This lever is the turning half of a pair of hand nippers used in wet cement: a cutting jaw at one end, a handle at the other, swinging 72.5° on a 9.94 mm journal under a 12.4 mm rivet head whose underside is 7.26 mm above the joint plane. From the pivot, its edge meets an opposed 20.8 mm edge 24.6 mm ahead, centred on the joint plane, and a soft sleeve starts 67.5 mm behind, with a bore growing from 9.6 × 7.9 to 10.4 × 10.4 mm and a centre line that moves from 14.2 to 17 mm sideways and from 2.75 mm above the joint plane down to it. The mating lever's 7 mm plate slides on the joint face, and its jaw foot, blended at 3.2 mm radius, must clear this lever's back; a 500 N squeeze 170 mm behind the pivot puts 3,455 N on the edge, and 50,000 levers are needed a year.

The jaw must span 20.8 mm while the plate has only 7.2 mm under the rivet head, so I drop forge the lever in 42CrMo4 instead of milling it from thick plate. It is hardened through to 50 HRC, because the shank sees about 470 MPa at full squeeze and would bend if left annealed. The edge is then induction hardened to 56 HRC.

- The plate is 7 mm thick with a 0.2 mm ground pad, which leaves 0.06 mm end play. The 10 mm bore gives 0.06 mm on the journal.
- Half the jaw overhangs the mating plate, so a cheek backs it, blended into the joint face at 3.2 mm radius.
- A bevel on the back clears the mating lever's blend.
- Behind the edge a 5.5 mm deep hollow takes the cut wire ends.
- The handle is 0.3 mm a side larger than the sleeve's bore and swells to 11 × 11 mm, which locks the sleeve.

The model, in CadQuery:

```python
"""Upper lever."""

from math import copysign, cos, pi, radians, sin, tan
import cadquery as cq

FRONT_X, EDGE_X, EDGE_LENGTH = -25.4, -24.5, 20.8
FRONT_FLAT, HEEL_R, HEEL_ANGLE = 5.5, 8, 70  # the front lies flat on the work; the heel rolls on it, and has no crown
EDGE_LAND = 0.25  # bears the full hand force when the edges butt
INNER_BEVEL, OUTER_BEVEL = 38, 35
HOLLOW_R, HOLLOW_DEPTH = 6.7, 5.5
PLATE = 7
CLAW_X = -17.2  # rear face of the claw
STEP, STEP_ANGLE = (-11.3, -8), 15  # the wall at which the cheek ends
JOINT_LENGTH = 38  # from that wall
ROOT_R = 3.175  # a stock ball mill blends that wall into the joint face
SEAT_D, SEAT_HEIGHT = 12.4, 0.2  # ground pad under the rivet head
COLLAR_X = 67.5
SHANK_Y, SHANK_WIDTH, SHANK_HEIGHT = 14.2, 10.2, 8.5  # at the collar
PANEL_ENDS, PANEL_WIDTH, PANEL_DEPTH = ((25.5, 11), (57, 14)), 5, 0.5
TURNING_BORE = 10
BORE_CHAMFER = 0.3
DRAFT, SHALLOW_DRAFT, CORNER = 10, 30, 1.2
JOINT_STOCK, END_STOCK = 1.2, 0.4  # milled off the joint face, ground off the seat and the claw
FORGED_FRONT = FRONT_X - 3  # so that the front cleans up to both ends of the edge
SCALLOP_AT, SCALLOP_R, SCALLOP_TAPER = (4.5, 24), 15, 55  # a bevel for a full corner on the back: it clears the other jaw's root
PARTING = PLATE - SHANK_HEIGHT / 2  # level through the head
BACK_Y, BELLY_Y = SHANK_Y + SHANK_WIDTH / 2, SHANK_Y - SHANK_WIDTH / 2
CLAW_Z, BELLY_Z = EDGE_LENGTH / 2 + END_STOCK, PLATE - SHANK_HEIGHT
PLAN = [  # x, y, radius at the parting: along the back, round the blunt claw, over the hump
    (COLLAR_X + 5, BACK_Y, 0), (23, BACK_Y, 150), (-7.3, 7.8, 6), (-13.5, -7, 5.5), (-21.5, 3.2, 3.6), (FORGED_FRONT, 3.2, 3.8),
    (FORGED_FRONT, -13.8, 11.5), (-11.5, -14.6, 25), (11, -7.5, 5), (15.8, -0.3, 12), (42, BELLY_Y, 130), (COLLAR_X + 5, BELLY_Y, 0)]
SIDE = [  # x, z, radius: outer face, both ends of the claw, cheek, joint pad, inner face of the shank
    (COLLAR_X, PLATE, 0), (CLAW_X + 0.4, PLATE, 1), (CLAW_X - 0.4, CLAW_Z, 1.5), (FORGED_FRONT - 3, CLAW_Z, 0),
    (FORGED_FRONT - 3, -CLAW_Z, 0), (CLAW_X - 0.4, -CLAW_Z, 1.5), (CLAW_X + 0.4, -PLATE, 1), (STEP[0] + 0.6, -PLATE, 1.5),
    (STEP[0] + 1.4, -JOINT_STOCK, 2), (18, -JOINT_STOCK, 4), (21.5, 0.15, 5), (COLLAR_X - 6, BELLY_Z, 100), (COLLAR_X, BELLY_Z, 0)]
TIP_X, TIP_Y = 191.5, 17  # centre of the round end, where the handle has reached the middle plane
HANDLE = [  # x, y, width, height, corner radius of the steel under the grip
    (COLLAR_X, SHANK_Y, SHANK_WIDTH, SHANK_HEIGHT, CORNER), (90, 15.1, 10.5, 9.6, 2.5), (115, 15.9, 11, 10.6, 3.4),
    (145, 16.5, 11, 11, 3.8), (169, 16.9, 10.6, 10.6, 3.9), (182.5, TIP_Y, 10, 10, 3.8), (TIP_X, TIP_Y, 8.6, 8.6, 3.4)]
SEAT_Z = PLATE + SEAT_HEIGHT


def rounded(corners):
    """A closed wire through corners (u, v, radius)."""
    face = cq.Face.makeFromWires(cq.Wire.makePolygon([cq.Vector(u, v) for u, v, _ in corners], close=True))
    for u, v, radius in corners:
        if radius:
            corner = min(face.Vertices(), key=lambda vertex: (vertex.Center() - cq.Vector(u, v)).Length)
            face = face.fillet2D(radius, [corner])
    return face.outerWire()


def drafted(corners, depth):
    """The corners, listed counterclockwise, as the draft has moved them in at that depth."""
    inset = depth * tan(radians(DRAFT))
    points = [cq.Vector(u, v) for u, v, _ in corners]
    moved = []
    for i, (_, _, radius) in enumerate(corners):
        before = (points[i] - points[i - 1]).normalized()
        after = (points[(i + 1) % len(points)] - points[i]).normalized()
        turn = before.cross(after).z
        point = points[i] + (after - before) * (inset / turn)
        moved.append((point.x, point.y, radius - copysign(inset, turn) if radius else 0))
    return moved


def bar(corners, reach):
    """A bar along y with this profile in x and z, reaching equally far to both sides."""
    profile = cq.Sketch().face(rounded(corners))
    return cq.Workplane("XZ", origin=(0, reach, 0)).placeSketch(profile).extrude(2 * reach)


def polar(start, length, angle):
    """The point at that distance and angle from the start."""
    return start[0] + length * cos(radians(angle)), start[1] + length * sin(radians(angle))


def widest_z(x):
    """Height of the parting along the handle, which leans over to the middle plane."""
    return PARTING * (TIP_X - x) / (TIP_X - COLLAR_X)


def handle():
    """The steel handle with its round end."""
    sections = []
    for x, y, width, height, r in HANDLE:
        a, b = width / 2, height / 2
        top = a - b * tan(radians(DRAFT))
        section = rounded([(a, 0, 0), (top, b, r), (-top, b, r), (-a, 0, 0), (-top, -b, r), (top, -b, r)])
        sections.append(section.moved(cq.Location(cq.Plane((x, y, widest_z(x)), (0, 1, 0), (1, 0, 0)))))
    half = rounded([(0, b, 0), (-top, b, r), (-a, 0, 0), (-top, -b, r), (0, -b, 0)])  # of the last section
    end = (
        cq.Workplane("YZ", origin=(TIP_X, TIP_Y, 0))
        .placeSketch(cq.Sketch().face(half))
        .revolve(180, (0, 0, 0), (0, 1, 0))
    )
    return cq.Workplane(obj=cq.Solid.makeLoft(sections)).union(end)


def forging():
    """Both levers come from this one forging."""
    plan = rounded(PLAN).moved(cq.Location((0, 0, PARTING)))
    halves = []
    for way in (1, -1):
        depth = CLAW_Z + 0.5 - way * PARTING
        far = rounded(drafted(PLAN, depth)).moved(cq.Location((0, 0, PARTING + way * depth)))
        halves.append(cq.Workplane(obj=cq.Solid.makeLoft([plan, far], True)))
    forged = halves[0].union(halves[1]).intersect(bar(SIDE, 2 * BACK_Y))

    # the rims, where the drafted walls meet the side profile
    forged = (
        forged.edges("not |Y")
        .filter(lambda e: FORGED_FRONT < e.Center().x < COLLAR_X - 1)
        .filter(lambda e: all(abs(v.Center().z - PARTING) > 0.01 for v in e.Vertices()))
        .fillet(CORNER)
    )

    flare = PARTING * tan(radians(SCALLOP_TAPER))
    scallop = cq.Solid.makeCone(
        SCALLOP_R + flare, SCALLOP_R - flare, 2 * PARTING, cq.Vector(*SCALLOP_AT, -PARTING), cq.Vector(0, 0, 1))

    (x1, y1), (x2, y2) = PANEL_ENDS
    along = cq.Vector(x2 - x1, y2 - y1, 0)
    inset = PANEL_DEPTH * tan(radians(SHALLOW_DRAFT))
    panel = (
        cq.Workplane(cq.Plane(((x1 + x2) / 2, (y1 + y2) / 2, PLATE), along, (0, 0, 1)))
        .slot2D(along.Length + PANEL_WIDTH, PANEL_WIDTH)
        .workplane(offset=-PANEL_DEPTH)
        .slot2D(along.Length + PANEL_WIDTH - 2 * inset, PANEL_WIDTH - 2 * inset)
        .loft(ruled=True, combine=False)
    )

    seat = (
        cq.Workplane("XY", origin=(0, 0, PLATE))
        .circle(SEAT_D / 2)
        .extrude(SEAT_HEIGHT + END_STOCK, taper=SHALLOW_DRAFT)
    )
    return forged.cut(cq.Workplane(obj=scallop)).cut(panel).union(seat).union(handle())


def hollow_outline():
    """The inner bevel, from the edge, and the round hollow that follows it."""
    angle = radians(INNER_BEVEL)
    bevel = polar((EDGE_X, 0), (HOLLOW_DEPTH - HOLLOW_R * (1 - sin(angle))) / cos(angle), INNER_BEVEL - 90)
    centre = polar(bevel, HOLLOW_R, INNER_BEVEL)
    return bevel, polar(centre, HOLLOW_R, INNER_BEVEL / 2 - 90), polar(centre, HOLLOW_R, 0)


def front_outline():
    """The outer bevel, from the land, the flat front, the heel and its run-out."""
    land = EDGE_X - EDGE_LAND
    bevel = (FRONT_X, (FRONT_X - land) / tan(radians(OUTER_BEVEL)))
    flat = (FRONT_X, -FRONT_FLAT)
    centre = (FRONT_X + HEEL_R, -FRONT_FLAT)
    heel = polar(centre, HEEL_R, 180 + HEEL_ANGLE)
    return (land, 0), bevel, flat, polar(centre, HEEL_R, 180 + HEEL_ANGLE / 2), heel, polar(heel, HEEL_R, HEEL_ANGLE - 90)


bore = TURNING_BORE

inner, hollow_middle, hollow = hollow_outline()
land, outer, flat, heel_middle, heel, run_out = front_outline()

# wall of the cheek, root and joint face
joint = (
    bar([(0, -CLAW_Z, 0), (0, 0, ROOT_R), (JOINT_LENGTH, 0, 0), (JOINT_LENGTH, -CLAW_Z, 0)], 1.5 * BACK_Y)
    .rotate((0, 0, 0), (0, 0, 1), STEP_ANGLE)
    .translate((*STEP, 0))
)

# ground seat
seat = cq.Workplane("XY", origin=(0, 0, SEAT_Z)).circle(SEAT_D / 2).extrude(2 * END_STOCK)

# hollow, edge and front
ahead = FORGED_FRONT - 1
front = (
    cq.Workplane("XY", origin=(0, 0, -EDGE_LENGTH))
    .moveTo(*land)
    .lineTo(EDGE_X, 0)
    .lineTo(*inner)
    .threePointArc(hollow_middle, hollow)
    .lineTo(hollow[0], BELLY_Y)
    .lineTo(ahead, BELLY_Y)
    .lineTo(ahead, run_out[1])
    .lineTo(*run_out)
    .lineTo(*heel)
    .threePointArc(heel_middle, flat)
    .lineTo(*outer)
    .close()
    .extrude(2 * EDGE_LENGTH)
)

lever = (
    forging()
    .cut(joint)
    .cut(seat)
    .cut(front)
    .intersect(cq.Workplane("XY").box(3 * TIP_X, 3 * TIP_X, EDGE_LENGTH))  # ground ends of the claw
    .cut(cq.Workplane("XY").cylinder(2 * EDGE_LENGTH, bore / 2))
)
lever = lever.edges("%CIRCLE").filter(lambda e: abs(e.Length() - pi * bore) < 0.01).chamfer(BORE_CHAMFER)

result = lever
```
